Please design the folding blade for the drone's anticlockwise propellers, seen from above. Two make a propeller.

Each blade turns on an upright pin 30 mm from the rotor's axis, in a brass bush 12 mm across and 10 mm long with a shallow groove round its middle. The bush is yours to hold. The hub leaves 10 mm of height at the root. When the blade folds 85° either way, the root's flank, 16 mm from the pin, lands on the hub.

A propeller must lift 96 N at 2,750 rpm for 3.8 N m, and 175 N at 3,700 rpm. The next rotor's axis is 1,131 mm away; keep the tips within 500 mm of their own.

The blades work in sun, rain and spray, and mustn't flutter. Contractors replace them often; the craft alone take 8,000 a year.

A twisted blade in these numbers is a job for injection moulding. I use PA6 with 30 % glass, moulded round the brass bush so that its groove locks it in.

The tip is at 457 mm. Seen from above, the chord peaks at 74 mm near a radius of 135 mm and narrows to 16 mm. Pitch falls from 19° to 5°, because the outer blade moves faster through the same air.

At full throttle the blade pulls about 3 kN. Beside the bush some 173 mm² of nylon remains, so the stress is 17 MPa. The 32 × 10 mm root has 2.4 mm grooves underneath, which leave ribs of even wall that cool without sinking.

Lift bends the blade with roughly 88 N × 0.31 m = 27 N m. The tip therefore rises 28 mm, so that the outward pull largely cancels this. The sections are thickest at 30 % of the chord, which brings their centre of mass forward only to some 42 %. The lift acts near 25 %, so the blade's stiffness must hold off flutter. Damp nylon softens, so a spin test must confirm it.

The model, in CadQuery:

```python
"""Blade CCW. The origin is on its pivot."""

from math import radians, tan
import cadquery as cq

BLADE_PIVOT = 30
BLADE_EYE = 16
BLADE_ROOT = 10
BLADE_BUSH, BUSH_GROOVE = (8.1, 12), (11, 3)  # 3 kN at full throttle
ROOT_RING, ROOT_SLOTS, ROOT_CORE = 10.8, (((10.5, 40), 11), ((15.5, 42), 3.6), ((15.5, 40), -3.6), ((10.5, 32), -11)), (2.4, 0.6)  # grooves under the root: their width and the level of their floor
PROPELLER = 914
BLADE_ROWS = ((52, 2 * BLADE_EYE, 0.5, BLADE_ROOT, 0, 0), (73, 37, 0.46, 6.5, 10, 0), (104, 60, 0.38, 6, 19, 0), (135, 74, 0.35, 5.2, 19, 1), (185, 69, 0.35, 4.8, 15, 3),
              (250, 58, 0.35, 4.8, 12, 7), (320, 47, 0.35, 4.4, 8.5, 13), (390, 36, 0.33, 3.4, 7, 20), (435, 27, 0.25, 2.4, 6, 25), (PROPELLER / 2, 16, 0.05, 2, 5, 28))
BLADE_EDGE = 1


def half_section(points):
    """Revolved about Z: (radius, z)."""
    return cq.Workplane("XZ").polyline(points).close().revolve(360, (0, 0), (0, 1))


def bush():
    r, half, groove, width = BLADE_BUSH[1] / 2, BLADE_ROOT / 2, BUSH_GROOVE[0] / 2, BUSH_GROOVE[1] / 2
    return half_section([(0, -half), (r, -half), (r, -width), (groove, -width), (groove, width), (r, width), (r, half), (0, half)])


def blade_line(row, share):
    """A point of a section's chord line, from the leading edge (0) to the trailing edge (1)."""
    radius, chord, ahead, _, pitch, rise = row
    y = chord * (ahead - share)
    return cq.Vector(radius - BLADE_PIVOT, y, rise + y * tan(radians(pitch)))


def blade_section(row):
    """An aerofoil with blunt edges, thickest at 30 % of the chord; the first row is the flat root."""
    shares = (0, 0.04, 0.13, 0.3, 0.55, 0.8, 1)
    flat = row is BLADE_ROWS[0]
    fullness = [1] * 7 if flat else (0, 0.55, 0.9, 1, 0.68, 0.28, 0)
    upper, lower = [
        [blade_line(row, s) + cq.Vector(0, 0, way * (BLADE_EDGE / 2 + f * (row[3] - BLADE_EDGE) * (0.5 if flat else part))) for s, f in zip(shares, fullness)]
        for way, part in ((1, 0.8), (-1, 0.2))
    ]
    return cq.Wire.assembleEdges([
        cq.Edge.makeSpline(upper, parameters=list(shares)),
        cq.Edge.makeLine(upper[-1], lower[-1]),
        cq.Edge.makeSpline(lower, parameters=list(shares)),
        cq.Edge.makeLine(lower[0], upper[0]),
    ])


def root_cores():
    """Grooves in the underside leave ribs of an even wall"""
    (width, floor), depth = ROOT_CORE, BLADE_ROOT / 2 + 2
    cores = half_section([(ROOT_RING + s * (width / 2 + grow), z) for s, grow, z in ((1, 0, floor), (-1, 0, floor), (-1, 0.15, -depth), (1, 0.15, -depth))])
    for xs, y in ROOT_SLOTS:
        cores = cores.union(
            cq.Workplane("XY", origin=(0, 0, floor))
            .center(sum(xs) / 2, y)
            .slot2D(xs[1] - xs[0] + width, width)
            .extrude(-floor - depth, taper=-1)
        )
    return cores


neck = BLADE_ROWS[0][0] - BLADE_PIVOT
root = (
    cq.Workplane("XY")
    .moveTo(0, BLADE_EYE)
    .lineTo(neck, BLADE_EYE)
    .lineTo(neck, -BLADE_EYE)
    .lineTo(0, -BLADE_EYE)
    .threePointArc((-BLADE_EYE, 0), (0, BLADE_EYE))
    .close()
    .extrude(BLADE_ROOT / 2, both=True)
)
blade = cq.Solid.makeLoft([blade_section(row) for row in BLADE_ROWS], True)

result = cq.Workplane(obj=blade).union(root).cut(bush()).cut(root_cores())
```
